Two edge walls close the narrow sides of a DN500 gate valve's flat vacuum case, so 100 are needed a year. Each stands 1,055 mm high from the end wall's underside to the top flange, holds the front and back walls 112 mm apart, and carries a guide rail on its inner face; the rail has five 5.8 mm holes 170 mm apart, the middle one at half height and all 15.5 mm in front of the centre plane, for vented M5 × 25 screws through a 16.5 mm lip and 2.2 mm washers. Air presses on the outside at 1 bar, the inside runs down to 1e-9 mbar and is baked at 150 °C, and the gate passes 3.3 mm from the inner face.

This is a long, plain strip, so I saw it from 12.7 mm 304L bar and mill its width to 112 mm, because that width sets the space between the front and back walls.

Atmosphere alone asks little of it: 0.1 × 112² / (2 × 12.7²) = 3.9 MPa. The rail's threads need the thickness. Each screw enters 25 − 16.5 − 2.2 = 6.3 mm, so the M5 thread is 7.5 mm deep and its drilled hole 9 mm. That leaves 3.7 mm of solid metal, or 2.4 mm under the tip of a 118° drill, and no screw hole can leak to the outside.

Both long inner edges have 2 mm bevels. The seal welds lie in them, inside the vacuum, and do not stand out into the path of the gate or under the rail.

The holes are symmetrical about half height, so one wall turned end for end serves the other side.

CAD program (OpenSCAD, mm):

```openscad
// Edge wall. The inside is at x = 0; its bevels take the seal welds, clear of gate and rail.

$fn = 96;

CORE_5 = 4.2;  // core hole of an M5 thread
CASE_Z = 14;
JOINT_Z = 1091;
GAP = 112;
EDGE_T = 12.7;
WELD_BEVEL = 2;
TOP_T = 22;
WALL_H = JOINT_Z - TOP_T - CASE_Z;
RAIL_SCREWS = 5;
RAIL_PITCH = 170;
RAIL_SCREW_Y = -15.5;
RAIL_THREAD = 7.5;
RAIL_HOLE = 9;
RAIL_HOLES = [for (i = [0 : RAIL_SCREWS - 1]) (i - (RAIL_SCREWS - 1) / 2) * RAIL_PITCH];  // from the middle of the edge wall
eps = 0.01;

module blind(d, depth) {
    translate([0, 0, -depth])
        cylinder(d = d, h = depth + eps);
}

module wall() {
    linear_extrude(WALL_H, center = true)
        polygon([
            [WELD_BEVEL, -GAP / 2],
            [EDGE_T, -GAP / 2],
            [EDGE_T, GAP / 2],
            [WELD_BEVEL, GAP / 2],
            [0, GAP / 2 - WELD_BEVEL],
            [0, -GAP / 2 + WELD_BEVEL]
        ]);
}

difference() {
    wall();
    for (z = RAIL_HOLES)
        translate([0, RAIL_SCREW_Y, z])
            rotate([0, -90, 0]) {
                blind(5, RAIL_THREAD);
                blind(CORE_5, RAIL_HOLE);
            }
}
```
